- A rigid pipe that hangs a spray nozzle below a drone's rotor.
- Datum: its upper end.
- Above: a piece of rubber spray hose, 10 mm bore and 16 mm outside, covers the top 16 mm and is held by an ear clamp 7 mm wide. The hose bends when the nozzle is knocked.
- Below: the nozzle's push-fit socket takes a 12 mm pipe, 12 mm deep, and seals on its outside.
- The lower end should be 100 to 125 mm below the datum.
- Carries 0.8 L/min at 3 bar; the pump's relief valve opens at 5 bar.
- Spray chemicals, sun and knocks.
- 1,200 a year.

The nozzle's socket fixes the outside at 12 mm, which is a stock tube size. I take 12 x 1.5 mm in 6061, sawn to 111 mm, with the top end turned, then deburred and anodised black. The lower end stays plain, since the push-fit seals on a smooth outside.

At 5 bar the pressure tries to push the hose off with about 57 N, so the clamp needs something to hold behind. The top 4 mm stay at 12 mm as a bead. Behind it a waist of 10.8 mm runs for 10 mm, long enough for the 7 mm clamp. The wall there is still 0.9 mm.

A 0.5 mm bevel at the top helps the bead into the hose's 10 mm bore. The 9 mm bore of the tube is ample for 0.8 L/min.

CAD program (CadQuery, mm):

```python
"""Stalk. z runs up from its lower end; the datum, its upper end, is at z = STALK_L."""

import cadquery as cq

STALK_D, STALK_WALL, STALK_L = 12, 1.5, 111
BEAD_L, WAIST_D, WAIST_L = 4, 10.8, 10  # the hose's clamp sits in the waist, behind the bead
SPIGOT_L = BEAD_L + WAIST_L


def turned(profile):
    """A solid of revolution about z from (radius, z) corners."""
    return cq.Workplane("XZ").polyline(profile).close().revolve(360, (0, 0), (0, 1))


def stalk_profile():
    """From the top: the lead-in, the bead, and the waist that the clamp sits in."""
    r, waist, top, low = STALK_D / 2, WAIST_D / 2, STALK_L, STALK_L - SPIGOT_L
    return [(r - 0.5, top), (r, top - 0.5), (r, top - BEAD_L), (waist, top - BEAD_L), (waist, low), (r, low)]


bore = STALK_D / 2 - STALK_WALL

result = turned([*stalk_profile(), (STALK_D / 2, 0), (bore, 0), (bore, STALK_L)])
```
